- Left front upright of an oven frame, which carries the door; 120 a year.
- It stands on a 40 mm wide base rail, the datum for heights. The head rail's underside is at 1416.
- 40 mm square rails meet its inner side at 424 and its back at 535.
- The door weighs 45 kg, with its centre 458 mm from the hinge pins. Two hinge leaves lie outside on a 1 mm side panel, each with two M6 screws, at 594 and 670 and at 1281 and 1357, 28 mm behind the post's front plane.
- Two sheets share the front. The side panel has M5 screws 10 mm outboard of the middle at 72, 572, 822 and 1322; the chamber's plate has them 10 mm inboard at 572, 822, 1072 and 1322.
- A 25.6 mm cable sleeve crosses from side to side at 364, on the middle line.
- Weight from above: at most 2.5 kN.

The door loads each hinge with 45 x 9.81 x 458 / 687 = 294 N sideways. The hinges sit close to the rails, so the post as a whole hardly bends. The weak place is the flat wall under the hinge screws.

I therefore use S235 tube, 40 x 40 mm, with a 3 mm wall. A wall's stiffness goes with the cube of its thickness, so it yields only 0.3 times as much as one of 2 mm, and the door's free edge drops less. The tube is sawn to 1416 mm and powder coated with the welded frame.

The screws go into countersunk blind rivet nuts, four M6 in the outer side and eight M5 in front, because nobody can hold a nut inside.

The cable sleeve needs a 26 mm hole through both side walls. It lies below the hinges, where the post carries mainly weight: 2500 N on the remaining 265 mm² is 9 MPa.

CAD program (build123d, mm):

```python
"""Hinge post."""

from build123d import *

RIVET_NUTS = {4: (6, 6.9, 8, 1.2, 5), 5: (7, 7.9, 9.4, 1.3, 5.5), 6: (9, 9.9, 12, 1.7, 6.5)}  # hole, sunk head, diameter and height of the fold, thread
WIDTH, DEPTH, HEIGHT = 900, 1430, 1605
UNDERSIDE = 100
SKIN = 1
LINER_T = 1.2
SIDE_X = WIDTH / 2
FACE_Y = 93  # the face that the door seals on
SHIM_T = 3
UTILITY_TOP = 300
CASTERS = [(-402, 48, -42), (402, 48, 183), (-402, 1270, 20), (402, 1270, 160)]
PAD_T = 8
TUBE = 40
WALL = 2
HEAVY_WALL = 3
BRACKET_T = 3
POST_X = SIDE_X - SKIN - TUBE / 2
PLATE_T = 3  # front plate and rear wall of the chamber
FRAME_Y = FACE_Y + PLATE_T
FRONT_Y = FRAME_Y + TUBE / 2
REAR_Y = DEPTH - SKIN - TUBE / 2
BASE_Z, TOP_Z = UNDERSIDE + PAD_T + TUBE / 2, HEIGHT - SKIN - TUBE / 2
FLOOR_Z = BASE_Z + TUBE / 2
POST_LENGTH = TOP_Z - BASE_Z - TUBE
DECK_T, SILL_Z = SKIN, 572
BEARER_Y, FIRST_BEARER_Y, ROOF_BEARER_Y = (560, 975), 160, 760
BULKHEAD_Y, TRAP_RAIL_Y = 1094, 1248
RAIL_HOLES = (-360, -180, 0, 180, 360)  # M5 along each cross rail
POST_HOLES = (220, 470, 720, 970, 1220, 1470)
SIDE_HOLES = (POST_HOLES[0], *POST_HOLES[2:4], POST_HOLES[5])
TOP_HOLES, HATCH_HOLES = (200, 580, 960, 1340), (250, 800, 1350)
INNER_ROW, OUTER_ROW = POST_X - 10, POST_X + 10
HINGE_Y, HINGE_Z = 91, (780, 1467)
HINGE_T = 16
HINGE_HOLES = (33, 76)  # from the pin, and apart
ELBOW_DOOR, ELBOW_BASE = (54, 686), (FRONT_Y, 512)
CONDUIT_NUT_D = 26
LATCH_Y, LATCH_Z, LATCH_PLATE = 60, 1140, 8
KEEPER_WASHER = 2
LATCH_HOLES = (26, -66)
KEEPER_HOLES = (28, -28)
METER_X = (40, 104)
TAKE_OFF_X = -155
MOUNT_HOLES = 130
SADDLE_HOLES = 66
LINER_H = 630
CHAMBER_Z = 1120
CASED_H = LINER_H + 2 * LINER_T
WOOL = 100
DECK_Z = CHAMBER_Z - CASED_H / 2 - WOOL - DECK_T
DECK_RAIL_Z = DECK_Z - TUBE / 2
PIPE = 10
LINE_Z = 200
CLIP_UP, CLIP_OUT, CLIP_T = PIPE / 2, 15, 1.5  # a tube's axis over the seat of its clip, the screw beside it, the band
BEARER_Z = DECK_RAIL_Z - TUBE / 2
WATER_X = -120
JACKET_RETURN_X = -150
STAND_Y = (450, 800)
TRAY_T = 2
FEED_X = -345
BOARD_T = 2
UP, DOWN, FRONT, BACK, LEFT, RIGHT = (0, 0, 1), (0, 0, -1), (0, -1, 0), (0, 1, 0), (-1, 0, 0), (1, 0, 0)
SIDES = (-1, 1)
CUT = Mode.SUBTRACT


def at(x, y, z, way=UP):
    """A place whose z looks that way; on an upright face its y is up."""
    return Location(Plane((x, y, z), x_dir=(1, 0, 0) if way[2] else (-way[1], way[0], 0), z_dir=way))


def under(places, depth):
    return [place * Pos(0, 0, -depth) for place in places]


ROOF_BEARER = at(0, ROOF_BEARER_Y, TOP_Z)
HINGE_POST, LATCH_POST = [at(s * POST_X, FRONT_Y, FLOOR_Z) for s in SIDES]
SIDE_Y = (FRAME_Y - SKIN, DEPTH + SHIM_T)
ENDS, THIRDS, QUARTERS = RAIL_HOLES[::4], RAIL_HOLES[::2], RAIL_HOLES[1::2]
SIDE_FRONT_SCREWS, SIDE_REAR_SCREWS = [[at(s * OUTER_ROW, y, z, way) for s in SIDES for z in SIDE_HOLES] for y, way in zip(SIDE_Y, (FRONT, BACK))]
SIDE_TOP_SCREWS = [at(s * OUTER_ROW, y, HEIGHT) for s in SIDES for y in TOP_HOLES]
ROOF_SCREWS = [*[at(s * INNER_ROW, y, HEIGHT) for s in SIDES for y in TOP_HOLES], *[at(x, y, HEIGHT) for x in QUARTERS for y in (FRONT_Y, ROOF_BEARER_Y, REAR_Y)]]
REAR_SCREWS = [*[at(s * INNER_ROW, DEPTH, z, BACK) for s in SIDES for z in POST_HOLES[1:]], *[at(x, DEPTH, z, BACK) for x in QUARTERS for z in (UTILITY_TOP + 10, TOP_Z)]]
UTILITY_SCREWS = [*[at(s * INNER_ROW, DEPTH, POST_HOLES[0], BACK) for s in SIDES], *[at(x, DEPTH, BASE_Z, BACK) for x in THIRDS]]
HATCH_SCREWS = [at(SIDE_X + SKIN, y, z, RIGHT) for y in HATCH_HOLES for z in (BASE_Z, DECK_RAIL_Z)]
FLOOR_SCREWS = [at(x, y, FLOOR_Z + SKIN) for x, ys in zip(ENDS, (BEARER_Y, (CASTERS[2][1], REAR_Y))) for y in ys]
DECK_SCREWS = [at(x, y, DECK_Z + DECK_T) for x in ENDS for y in (FIRST_BEARER_Y, BEARER_Y[1])]
BULKHEAD_SCREWS = [at(x, BULKHEAD_Y + SKIN, z, BACK) for x in THIRDS for z in (DECK_RAIL_Z, TOP_Z)]
CHAMBER_SCREWS = [*[at(s * INNER_ROW, FACE_Y, z, FRONT) for s in SIDES for z in POST_HOLES[2:]],
                  *[at(x, FACE_Y, TOP_Z, FRONT) for x in THIRDS], *[at(x, FACE_Y, SILL_Z, FRONT) for x in QUARTERS]]
BRACKET_SCREWS = [at(x, FACE_Y - BRACKET_T, SILL_Z, FRONT) for x in ENDS]
HINGES = [at(-SIDE_X - HINGE_T / 2, HINGE_Y, z) for z in HINGE_Z]
DOOR_LEAF_SCREWS, FRAME_LEAF_SCREWS = [[hinge * at(-1, side * HINGE_HOLES[0], s * HINGE_HOLES[1] / 2, LEFT) for hinge in HINGES for s in SIDES] for side in SIDES]
ELBOWS = [at(-SIDE_X, *ELBOW_DOOR, LEFT), at(-SIDE_X, *ELBOW_BASE, LEFT)]
LATCH, KEEPER = at(SIDE_X, LATCH_Y, LATCH_Z, RIGHT), at(SIDE_X, FRONT_Y, LATCH_Z, RIGHT)
LATCH_SCREWS = [LATCH * Pos(0, v, LATCH_PLATE) for v in LATCH_HOLES]
KEEPER_SCREWS = [KEEPER * Pos(0, v, LATCH_PLATE + KEEPER_WASHER) for v in KEEPER_HOLES]
MOUNT_SCREWS = [at(TAKE_OFF_X + s * MOUNT_HOLES / 2, TRAP_RAIL_Y, DECK_Z + PLATE_T) for s in SIDES]
STUB_CLIP = ROOF_BEARER * at(0, 0, -TUBE / 2, DOWN)
STUB_SCREWS = [STUB_CLIP * Pos(s * SADDLE_HOLES / 2, 0, CLIP_T) for s in SIDES]
TRAY_SCREWS = [at(x, BEARER_Y[1], FLOOR_Z + SKIN + TRAY_T) for x in RAIL_HOLES[1:3]]
FEED_Y = TRAP_RAIL_Y + TUBE / 2 + CLIP_UP
DECK_CLIPS = [*[at(x, y, BEARER_Z, DOWN) * Rot(0, 0, turn) for x, turn in ((WATER_X, 0), (JACKET_RETURN_X, 180), (0, 0)) for y in BEARER_Y],
              at(FEED_X, FEED_Y - CLIP_UP, DECK_RAIL_Z, BACK), at(0, TRAP_RAIL_Y, BEARER_Z, DOWN)]
FLOOR_CLIPS = [at(x, y, LINE_Z - CLIP_UP) * Rot(0, 0, turn) for x, turn in zip(METER_X, (0, 180)) for y in STAND_Y]
CLIP_SCREWS = [clip * Pos(CLIP_OUT, 0, CLIP_T) for clip in DECK_CLIPS + FLOOR_CLIPS]
BOARD_Z = (FLOOR_Z + SKIN, BEARER_Z)
BOARD_SCREWS = [place for y in BEARER_Y for place in (at(RAIL_HOLES[3], y, BOARD_Z[0] + BOARD_T), at(RAIL_HOLES[3], y, BOARD_Z[1] - SHIM_T - BOARD_T, DOWN))]
PLATE_SHIMS = under(BOARD_SCREWS[1::2], BOARD_T + SHIM_T)
FRAME_NUTS = [*under(SIDE_FRONT_SCREWS + SIDE_TOP_SCREWS + ROOF_SCREWS + REAR_SCREWS + UTILITY_SCREWS + FLOOR_SCREWS + BULKHEAD_SCREWS, SKIN), *under(HATCH_SCREWS, 2 * SKIN),
              *under(DECK_SCREWS, DECK_T), *under(CHAMBER_SCREWS, PLATE_T), *under(BRACKET_SCREWS, PLATE_T + BRACKET_T), *under(TRAY_SCREWS, SKIN + TRAY_T),
              *under(BOARD_SCREWS[::2], SKIN + BOARD_T), *PLATE_SHIMS, *under(CLIP_SCREWS[:len(DECK_CLIPS)] + STUB_SCREWS, CLIP_T),
              *under(MOUNT_SCREWS, PLATE_T), *under(SIDE_REAR_SCREWS, SKIN + SHIM_T)]
POST_NUTS, STILE_NUTS = [[*under(leaf, HINGE_T / 2 + 1 + SKIN), *under(plate, LATCH_PLATE + SKIN)]
                         for leaf, plate in ((FRAME_LEAF_SCREWS, under(KEEPER_SCREWS, KEEPER_WASHER)), (DOOR_LEAF_SCREWS, LATCH_SCREWS))]


def holes(home, places, d, depth=8):
    """Holes along the screws or fittings at these places, in a piece that stands at home."""
    with Locations(*[home.inverse() * place for place in places]):
        Cylinder(d / 2, 2 * depth, mode=CUT)


def nut_seats(home, places, d=5, reach=TUBE):
    """Countersunk holes for those of these rivet nuts that lie along a tube at home."""
    hole, head, *_ = RIVET_NUTS[d]
    seats = [home.inverse() * place for place in places]
    with Locations(*[seat for seat in seats if sorted(map(abs, seat.position))[1] < reach]):
        CounterSinkHole(hole / 2, head / 2, 2 * WALL, 90)


def hollow_section(plane, wall, w=TUBE, h=TUBE):
    with BuildSketch(plane) as section:
        RectangleRounded(w, h, 2 * wall)
        RectangleRounded(w - 2 * wall, h - 2 * wall, wall, mode=CUT)
    return section.sketch


def front_post(home):
    with BuildPart() as post:
        extrude(hollow_section(Plane.XY, HEAVY_WALL), POST_LENGTH)
        nut_seats(home, FRAME_NUTS)
        nut_seats(home, POST_NUTS, 6)
    return post.part


with BuildPart() as post:
    add(front_post(HINGE_POST))
    holes(HINGE_POST, ELBOWS[1:], CONDUIT_NUT_D, 2 * TUBE)

result = post.part
```
